This is the upper shell of a pocket tape cleaner. It closes for good at z = −1.5 on a lower shell whose 3.8 posts reach z = 6.2 in both reels, at (−10.5, 106.5) and at (−9.5, 151.5). The posts have 1.8 seats, 2.5 deep. The lower shell's own dowels reach z = 1: two for 1.8 seats at (2.9, 186.5) and (−3.5, 192.9), and one for a 1.5 seat at (5.3, 99.6). Datum: tool axis, y from the wiping face, z = 0 at mid thickness.

Below it:
- Supply reel at (−19.5, 174.5), flanges 38 across, top z = 3.6, raised to 4.9 between radii 8 and 14.5, and sunk to 2.5 inside radius 8. Two sprung noses at radius 6.15, tips at z = 3.75 (3.6 once the reel rests on its ring, 0.15 lower), need a detent of about 8 N mm.
- Take-up reel at (−19.5, 131.3), the same flanges; above it a gear, 27 across, top z = 5.55.
- Rack plate, top z = 5.55, with a 1.3 wide, 0.8 deep groove on the axis. It moves 12 mm back and stops forward at y = 101.3. A sprung nose at (5.5, 138.5), z = 2.75 to 5.55, must click at 11.1 mm.
- Slider on the axis, which moves with the rack: a nozzle 7.2 wide and 9.6 high back to y = 40.5, then a stem with a 1.7 x 6 blade, a 5.6 x 6 collar from y = 62 to 63.5, and a 2.7 rod that runs through the spring to the rack.
- Guide roller at (1.8, 165.5), top z = 3.6, on a pin whose square end reaches z = 6.2 and presses into a 1.8 seat.

The reels must stay free when the faces are pinched with 30 N. Shared with the lower shell: the nozzle's 30 N rear stop at y = 52.5, and a 4 mm spring's 9.6 N seat at y = 96. A 9.5 x 40.5 label goes outside; the tape must show. Two turns of clear tape round the neck, from y = 34 to 47, keep the mouth shut. A lanyard needs a 3 mm eye at (0.5, 190.5). 200,000 a year.

Clear ABS shows the tape, and moulding puts every guide on the inside of one 1.2 wall.

The grip decides the heights. Ribs over the reel flanges stop at z = 4.2, which leaves 0.6 for the face to give. The ring over the gear stands only 0.15 away, since the post in its middle props the face there after 0.1.

The detent is a crown of 36 notches, 0.85 wide and 0.3 deep, from radius 5.3 to 7, so the noses run on its middle. A 1 mm rail enters the rack's groove by 0.65. The click's tooth peaks at x = 4.75 and y = 149.6, so it bends the nose aside by 0.75 and lets go after 11.1 mm.

Walls at y = 52.5 and y = 101.3 stop the slider. Three square dowels press into the lower shell's posts, and four hooks hold the seam. The label lies in a recess 0.1 deep, level with the surface.

The part in CadQuery (millimetres):

```python
"""Case top."""

import math
import cadquery as cq

length, thick, wall, edge_r, seam = 197, 15, 1.2, 0.8, -1.5
draft, rib_draft, rib_t, play = 1, 0.5, 1, 0.15
crush = 0.2
right, left, lobe_r, heel_r, shoulder_angle, blend_r = 7, -42, 22.5, 26, 30, 10
neck_w, neck_h, mouth_y, ramp_y0, ramp_y1 = 10.2, 12.4, 33.5, 89.5, 98
scoop_y, scoop_r, scoop_depth = 152.5, 75, 3
eye_at, eye_d, eye_r, eye_h, eye_pins = (0.5, 190.5), 3, 4.5, 8, [(2.9, 186.5), (-3.5, 192.9)]
label_at, label_w, label_l, label_r, label_t = (-1.1, 121.7), 9.5, 40.5, 1, 0.1
post_d, post_top, dowel_d, dowel_l, boss_at = 3.8, 6.2, 1.8, 2.5, [(-10.5, 106.5), (-9.5, 151.5)]
side_boss_at, side_boss_d, side_pin_d = (5.3, 99.6), 3, 1.5
hook_t, barb, barb_l, window_l = 1, 0.5, 1.6, 1.5
waist_x, waist_y, waist_hook_w, neck_hook_y = -33.3, 151.3, 2.2, 60.2
hooks = [*[(waist_x, waist_y - 3 * way, way, waist_hook_w) for way in (1, -1)],  # x, y, the way that the top's barb points, width
         *[(x, neck_hook_y, -1, 1.2) for x in (-1.65, 1.65)]]
gear_ring_r, gear_fence_r, dish_ring_r, reel_fence_r, hub_boss_d = 9, 17.5, 13, 20.5, 7.4
grip_gap = 0.6  # between the top's ribs and the reels, so that fingers which squeeze the case don't brake them
mid, ceiling, neck_ceiling = thick / 2, thick / 2 - wall, neck_h / 2 - wall
take_up_at, supply_at = (-19.5, 131.3), (-19.5, 174.5)
flange_r = 19
reel_h = 7.2
dish_z = 4.9
floor_z = 2.5
crown_r0, crown_r1, crown_teeth, crown_z, notch_w, notch_h = 5.3, 7, 36, 3.1, 0.85, 0.3
gear_z = 3.75
gear_t = 1.8
guide_roller_at = (1.8, 165.5)
roller_d = 5
pin_head_d = 4.6
stroke = 12
blade_w = 1.7
collar_h = 6
spring_y = 63.5
spring_d = 4
rod_d = 2.7
seat_y = 96
seat_w = 4.8
plate_y0 = 101.3
plate_x = 4.6
groove_z = 4.75
click_y = 138.5
click_z = 2.75
click_h = 0.9
click_bite = 0.75
click_at = stroke - 0.9
click_flanks = (35, 50)  # the push climbs the first, the return the second
nozzle_end = 40.5
tube_w = 7.2


def tan(degrees):
    return math.tan(math.radians(degrees))


def across(y):
    """The plane square to the tool's axis at y, looking back."""
    return cq.Plane((0, y, 0), (1, 0, 0), (0, 1, 0))


def around(at, count, start, shape):
    """Copies of a shape, turned about a centre."""
    copies = cq.Workplane().polarArray(0, start, 360, count).eachpoint(lambda loc: shape.val().moved(loc))
    return copies.translate((*at, 0))


def rib(x, y0, y1, root, tip, w=rib_t):
    """A drafted rib along y, from the height of its root to that of its tip."""
    plane = cq.Plane((x, (y0 + y1) / 2, root), (1, 0, 0), (0, 0, tip - root))
    return cq.Workplane(plane).rect(w, y1 - y0).extrude(abs(tip - root), taper=rib_draft)


def ring(at, r, root, tip, t=rib_t, start=0, arc=360):
    """A drafted ring rib of inner radius r, or an arc of one."""
    lean = abs(tip - root) * tan(rib_draft)
    return (
        cq.Workplane("XZ")
        .polyline([(r, root), (r + t, root), (r + t - lean, tip), (r + lean if r else 0, tip)])
        .close()
        .revolve(arc, (0, 0, 0), (0, 1, 0))
        .rotate((0, 0, 0), (0, 0, 1), start)
        .translate((*at, 0))
    )


def post(at, d, root, tip):
    """A drafted post, or a cored hole."""
    return ring(at, 0, root, tip, d / 2)


def pin(at, d, z0, z1):
    """A straight pin, or the seat for one."""
    return cq.Workplane(origin=(*at, min(z0, z1))).circle(d / 2).extrude(abs(z1 - z0))


def dowel(at, root, tip, d=dowel_d):
    """A square pin whose corners crush in a round seat."""
    return (
        cq.Workplane(cq.Plane((*at, root), (1, 0, 0), (0, 0, tip - root)))
        .polygon(4, d + crush)
        .extrude(abs(tip - root))
        .faces(">Z" if tip > root else "<Z")
        .edges()
        .chamfer(crush)
    )


def ramp(h, flanks):
    """A triangular tooth that points along x; the first flank is on its +y side."""
    return [(0, 0), (-h, h / tan(flanks[0])), (-h, -h / tan(flanks[1]))]


def case_body(side, inset=0):
    """The top (1) or bottom (-1) half as a solid; with an inset, the room inside it."""
    lobe_y = take_up_at[1] - lobe_r * tan(45 - shoulder_angle / 2)
    shoulder_y = lobe_y + (left + neck_w / 2) * tan(shoulder_angle)
    front = mouth_y - 3 * inset
    corners = {(neck_w / 2, front): 0, (neck_w / 2, ramp_y0): blend_r, (right, ramp_y1): blend_r, (right, length): heel_r,
               (left, length): lobe_r, (left, lobe_y): lobe_r, (-neck_w / 2, shoulder_y): blend_r, (-neck_w / 2, front): 0}
    plan = cq.Face.makeFromWires(cq.Wire.makePolygon([cq.Vector(x, y, seam) for x, y in corners], close=True))
    for corner, r in corners.items():
        if r:
            at = cq.Vector(*corner, seam)
            plan = plan.fillet2D(r, [min(plan.Vertices(), key=lambda v: (v.Center() - at).Length)])
    outline = plan.outerWire()
    if inset:
        outline = outline.offset2D(-inset, "intersection")[0]
    body = cq.Workplane(origin=(0, 0, seam)).add(outline).toPending().extrude(side * thick, taper=draft)

    # the neck is thinner than the body
    low, high = side * (neck_h / 2 - inset), side * (mid - inset)
    step = (
        cq.Workplane("YZ", origin=(-length, 0, 0))
        .polyline([(0, low), (ramp_y0, low), (ramp_y1, high), (2 * length, high), (2 * length, -low), (0, -low)])
        .close()
        .extrude(2 * length)
        .edges(cq.selectors.BoxSelector((-1, ramp_y0 - 1, -thick), (1, ramp_y1 + 1, thick)))
        .fillet(blend_r / 2)
    )
    body = body.intersect(step)
    flats = body.faces().filter(lambda f: side * f.normalAt().z > 0.9)
    body = flats.edges("(not |X) or >Y").fillet(wall / 4 if inset else edge_r)

    out = cq.Vector(-1, 0, side).normalized()  # finger scoop between the lobes
    centre = cq.Vector(left, scoop_y, side * mid) + out * (scoop_r - scoop_depth)
    scoop = cq.Workplane(cq.Plane(centre, out, (1, 0, side))).circle(scoop_r + inset).extrude(thick, both=True)
    return body.cut(scoop)


def hook(side, x, y, way, w):
    """One of two hooks, one from each half, that catch each other at mid height."""
    root = (neck_ceiling if y < ramp_y0 else ceiling) + wall / 2
    section = [(0.2, root), (0.2, -play / 2), (barb, -play / 2), (barb, -0.4), (0, -barb_l), (0.1 - hook_t, -barb_l), (-hook_t, root)]
    return (
        cq.Workplane("YZ", origin=(x, 0, 0))
        .polyline([(y + way * side * (u - 0.6 * barb), side * v) for u, v in section])
        .close()
        .extrude(w, both=True)
        .intersect(rib(x, y - 2 * hook_t, y + 2 * hook_t, side * root, -side * barb_l, w))
    )


def hook_window(side, x, y, way, w):
    """The opening through which the mould forms a hook's barb."""
    back = y - way * side * 0.6 * barb
    return rib(x, *sorted((back, back + way * side * window_l)), side * mid, -side * play / 2, w + 2 * play)


def crown():
    """A ring of face teeth, over which the supply reel's fingers drag."""
    notch = (
        cq.Workplane("YZ", origin=((crown_r0 + crown_r1) / 2, 0, 0))
        .polyline([(0, crown_z + notch_h), (-notch_w / 2, crown_z), (notch_w / 2, crown_z)])
        .close()
        .extrude(0.7 * (crown_r1 - crown_r0), both=True)
    )
    return (
        ring((0, 0), crown_r0, ceiling + wall / 2, crown_z, crown_r1 - crown_r0)
        .cut(around((0, 0), crown_teeth, 0, notch))
        .translate((*supply_at, 0))
    )


def case_half(side):
    """What the halves have in common: lanyard eye, shell, hooks, and what guides and stops the stem."""
    p = (
        cq.Workplane(cq.Plane((eye_at[0] - eye_r, eye_at[1] - eye_r, seam), (1, 0, 0), (0, 0, side)))
        .sketch()
        .rect(4 * eye_r, 4 * eye_r)
        .vertices()
        .fillet(eye_r)
        .finalize()
        .extrude(eye_h / 2 - side * seam, taper=draft)
        .faces(">Z" if side > 0 else "<Z")
        .edges()
        .fillet(edge_r / 2)
        .cut(post(eye_at, eye_d, side * eye_h / 2, seam))
        .union(case_body(side))
        .cut(case_body(side, wall))
    )
    for place in hooks:
        p = p.union(hook(side, *place))
    for place in hooks:
        p = p.cut(hook_window(side, *place))
    root = side * (neck_ceiling + wall / 2)
    # The slider bears on two pads at the mouth, and 19 behind them, where the stem's blade runs between the buttresses of the nozzle's stop
    stop_y = nozzle_end + stroke
    p = p.union(rib(0, stop_y, stop_y + rib_t, root, side * (collar_h / 2 + play), neck_w - wall))
    for way in (-1, 1):
        p = p.union(rib(way * ((tube_w + rib_t) / 2 + 0.1), mouth_y + 0.5, mouth_y + 3, root, seam))
        p = p.union(rib(way * ((blade_w + rib_t) / 2 + 0.1), stop_y + rib_t / 2, neck_hook_y - 3, root, side * (collar_h / 2 - 1)))
    p = p.union(rib(0, spring_y - 1, ramp_y0, root, side * (collar_h / 2 + play)))
    # Two tied walls that the rod runs through: the return spring's seat, and the rack's front stop
    root = side * (ceiling + wall / 4)
    for y in (seat_y, plate_y0 - wall):
        p = p.union(rib(0, y, y + wall, root, side * play / 2, seat_w))
    p = p.union(rib(0, seat_y + wall / 2, plate_y0 - wall / 2, root, side * spring_d / 2))
    p = p.cut(cq.Workplane(across(seat_y)).circle(rod_d / 2 + play).extrude(plate_y0 - seat_y))
    # a lead-in for the spring's end
    lead_in = (
        cq.Workplane("YZ", origin=(0, seat_y + wall / 2, 0))
        .polyline(ramp(wall, (35, 35)))
        .close()
        .extrude(seat_w / 2, both=True)
    )
    return p.cut(lead_in).union(post(side_boss_at, side_boss_d, root, seam))


root, over_flange, over_roller, over_gear = ceiling + wall / 2, reel_h / 2 + grip_gap, reel_h / 2 + play, gear_z + gear_t + play
label = (
    cq.Workplane(origin=(*label_at, mid - label_t))
    .sketch()
    .rect(label_w + 0.6, label_l + 0.6)
    .vertices()
    .fillet(label_r + 0.3)
    .finalize()
    .extrude(label_t)
)
p = case_half(1).cut(label)
# Over the gear and the take-up reel
p = p.union(ring(take_up_at, gear_ring_r, root, over_gear))
p = p.union(ring(take_up_at, gear_fence_r, root, over_flange, start=60, arc=245))
# Over the supply reel
p = p.union(crown())
p = p.union(ring(supply_at, post_d / 2, root, floor_z + 2 * play, (hub_boss_d - post_d) / 2))
p = p.union(ring(supply_at, dish_ring_r, root, dish_z + grip_gap))
p = p.union(ring(supply_at, reel_fence_r, root, dish_z, start=225, arc=90))
spoke = rib(0, flange_r - 2, flange_r + 3, root, over_flange)
p = p.union(around(supply_at, 4, 45, spoke))
# Rail of the rack plate, and the socket of the guide roller's pin
p = p.union(rib(0, plate_y0 - wall / 2, guide_roller_at[1] - roller_d, root, groove_z + play))
p = p.union(post(guide_roller_at, pin_head_d, root, over_roller))
p = p.cut(pin(guide_roller_at, dowel_d, ceiling, over_roller))
tooth = (
    cq.Workplane(cq.Plane((plate_x + click_h - click_bite, click_y + click_at, root), (-1, 0, 0), (0, 0, -1)))
    .polyline(ramp(2 * click_bite, click_flanks[::-1]))
    .close()
    .extrude(root - click_z, taper=rib_draft)
)
p = p.union(tooth)
# Dowels that are pressed into the bottom's posts
for at in [take_up_at, *boss_at]:
    p = p.union(dowel(at, root, post_top - dowel_l + 2 * play))
gusset = rib(0, post_d / 2, post_d / 2 + 1.2, root, dish_z)
p = p.union(around(boss_at[0], 4, 0, gusset))
p = p.union(post((waist_x, waist_y), waist_hook_w, root, dish_z))
# Seats for the bottom's dowels
for at in eye_pins:
    p = p.cut(pin(at, dowel_d, seam, seam + dowel_l + 2 * play))
p = p.cut(pin(side_boss_at, side_pin_d, seam, seam + dowel_l + 1))

result = p
```
